A folding drone has two decks that run out into a stub at each arm. This piece stands across a stub and closes it, so that both decks share the moment from the leg below.

- Decks: inner faces 45 mm apart, each 2 mm thick. Slots 11.6 mm long, 2.2 mm wide below and 2.4 above, run across the stub, centred 4 and 22 mm right of its centreline, seen from the arm.
- Side plates: inner faces 68 mm apart, centred.
- Load: 100 N sideways at a foot 405 mm below the lower deck, about 40 N m into the stub.
- Cables move as the arm folds. They need a free passage from 5 to 25 mm left of the centreline, and from 7 to 30 mm above the lower deck.
- 240 a year.

The piece works as a shear panel between two decks, so it should be flat, stiff and joined along its edges. I cut it by laser from 2 mm 7075 sheet, then tumble and anodise it.

It is 67.8 mm wide, which leaves 0.1 mm a side for glue against the side plates. Two tabs, 10 mm long, reach through each deck. Their corners are chamfered to find the slots, and a 1.2 mm relief at each root lets the panel's edge sit flat on the deck.

The cable window is 24 × 33 mm with 5 mm corners, so no sharp corner meets a moving cable. A second window of 22 × 25 mm takes out weight on the tabbed side. It leaves 10 mm of sheet above and below, where the tabs bring in the load, and a 7 mm web stands between the windows.

The model, in build123d:

```python
"""Stub bulkhead."""

from build123d import *

SIDES = (-1, 1)
LEAD_IN = 0.5  # chamfer at the tabs' corners
PLATE_T = 2
TAB_L = 10
TAB_RELIEF_R = 1.2
DECK_GAP = 45
STUB_PLATE_Y = 35
STUB_INSIDE_W = 2 * STUB_PLATE_Y - PLATE_T - 0.2
BULKHEAD_TABS = (4, 22)
BULKHEAD_WINDOWS = ((-15, 21.5, 24, 33), (15, 22.5, 22, 25))  # the cables sweep through the first as the arm folds


def tabbed(length, height, tabs, tab_h=PLATE_T):
    """A panel from y = 0 up, with chamfered tabs on both long edges and a relief at each tab's root."""
    with BuildSketch() as tongue:
        Rectangle(TAB_L, height + 2 * tab_h)
        chamfer(tongue.vertices(), LEAD_IN)
    with BuildSketch() as sketch:
        Rectangle(length, height, align=(Align.CENTER, Align.MIN))
        for x in tabs:
            with Locations((x, height / 2)):
                add(tongue.sketch)
            with Locations(*[(x + s * (TAB_L / 2 + TAB_RELIEF_R), y) for s in SIDES for y in (0, height)]):
                Circle(TAB_RELIEF_R, mode=Mode.SUBTRACT)
    return sketch.sketch


with BuildPart() as plate:
    with BuildSketch():
        add(tabbed(STUB_INSIDE_W, DECK_GAP, BULKHEAD_TABS))
        for x, y, w, h in BULKHEAD_WINDOWS:
            with Locations((x, y)):
                RectangleRounded(w, h, 5, mode=Mode.SUBTRACT)
    extrude(amount=PLATE_T)

result = plate.part
```
